- 100 a year, for a prosthetic finger whose tip has no motor: this piece bends the tip as the middle joint bends.
- It connects two 2 mm pins, 22.5 mm apart, and turns on both.
- A tension spring that takes up the joints' play hooks on 3.5 mm beyond the second pin, 5.5° off the line between the pins, toward the finger's back. Its wire is 0.6 mm and it pulls with 8 to 13 N.
- The finger gives it a slot 2 mm wide.
- Greatest load: 20 N on the fingertip's pad, 18.5 mm from the tip's joint. This piece acts 5.8 mm from that joint at the least, in the fist, and is pushed.
- Greased pins, dry indoor use.

The knock puts up to 20 x 18.5 / 5.8 = 64 N of compression on the link. The job is flat, so I cut it by laser from 304 sheet, which doesn't rust in an open joint, and ream the two pin eyes.

Sheet of 1.5 mm leaves 0.25 mm a side in the slot. The shank is 2.8 mm wide, so 64 N gives 64 / (2.8 x 1.5) = 15 MPa, and so short a strut is far from buckling.

The pin eyes are 4.2 mm across with 2.05 mm bores, which leaves over 1 mm of metal round each pin. Hollows of 3 mm radius lead from the eyes into the shank.

The spring gets a tail on the same piece, with a 1.2 mm hole that lets the 0.6 mm hook swing. This saves a separate anchor.

The model, in CadQuery:

```python
"""Short tip link."""

import math
import cadquery as cq

PIN_RUNS = 2.05  # reamed bore that turns on a dowel
LINK_T, LINK_EYE, LINK_HALF = 1.5, 2.1, 1.4  # the fingers' stainless links: thickness, eye radius, half the shank
MIDDLE_LENGTH = 23.5
TIP_BEND = 20  # of the open hand
END_AXIS = 3  # the end joint lies this far toward the palm


def polar(r, angle, about=(0, 0)):
    return (about[0] + r * math.cos(math.radians(angle)), about[1] + r * math.sin(math.radians(angle)))


def plus(a, b):
    return (a[0] + b[0], a[1] + b[1])


def heading(a, b):
    return math.degrees(math.atan2(b[1] - a[1], b[0] - a[0]))


ANCHOR_R, ANCHOR_ANGLE = 4, -30  # the tip link's pin in the first segment
LINK_FOOT = polar(ANCHOR_R, ANCHOR_ANGLE)
LINK_HEAD = polar(6.8, 210)  # from the end joint
TAIL_LENGTH = 3.5
TAIL_ANGLE = 112
TAIL_EYE = 1.3
TAIL_HOLE = 1.2
END_JOINT = polar(END_AXIS, -TIP_BEND / 2, (0, MIDDLE_LENGTH))


def tangents(circles):
    """Runs anticlockwise round circles (u, v, r), hollow where r < 0. For each: centre, r, the headings in and out."""
    headings = [
        math.atan2(b[1] - a[1], b[0] - a[0]) + math.asin((a[2] - b[2]) / math.dist(a[:2], b[:2]))
        for a, b in zip(circles, circles[1:] + circles[:1])
    ]
    return [
        (c[:2], c[2], into, into + ((out - into) % math.tau if c[2] >= 0 else -((into - out) % math.tau)))
        for c, into, out in zip(circles, headings[-1:] + headings, headings)
    ]


def outline(circles):
    """The closed wire of such a run of lines and arcs."""
    arcs = [
        [(u + r * math.sin(t), v - r * math.cos(t)) for t in (into, (into + out) / 2, out)]
        for (u, v), r, into, out in tangents(circles)
    ]
    start, middle, end = arcs[0]
    profile = cq.Workplane("XY").moveTo(*start).threePointArc(middle, end)
    for start, middle, end in arcs[1:]:
        profile = profile.lineTo(*start).threePointArc(middle, end)
    return profile.close()


ends = LINK_FOOT, plus(LINK_HEAD, END_JOINT)
length = math.dist(*ends)
neck, r = 4.5, 3
side = LINK_HALF + r
eye = (length, 0, LINK_EYE)
tail = polar(TAIL_LENGTH, TAIL_ANGLE - heading(*ends), (length, 0))  # for the spring's hook

edge = [
    (0, 0, LINK_EYE),
    (neck, -side, -r),
    (length - neck, -side, -r),
    eye,
    (*tail, TAIL_EYE),
    eye,
    (length - neck, side, -r),
    (neck, side, -r),
]

pin_bores = cq.Workplane("XY").pushPoints([(0, 0), (length, 0)]).circle(PIN_RUNS / 2).extrude(LINK_T)
tail_hole = cq.Workplane("XY").center(*tail).circle(TAIL_HOLE / 2).extrude(LINK_T)

result = outline(edge).extrude(LINK_T).cut(pin_bores).cut(tail_hole)
```
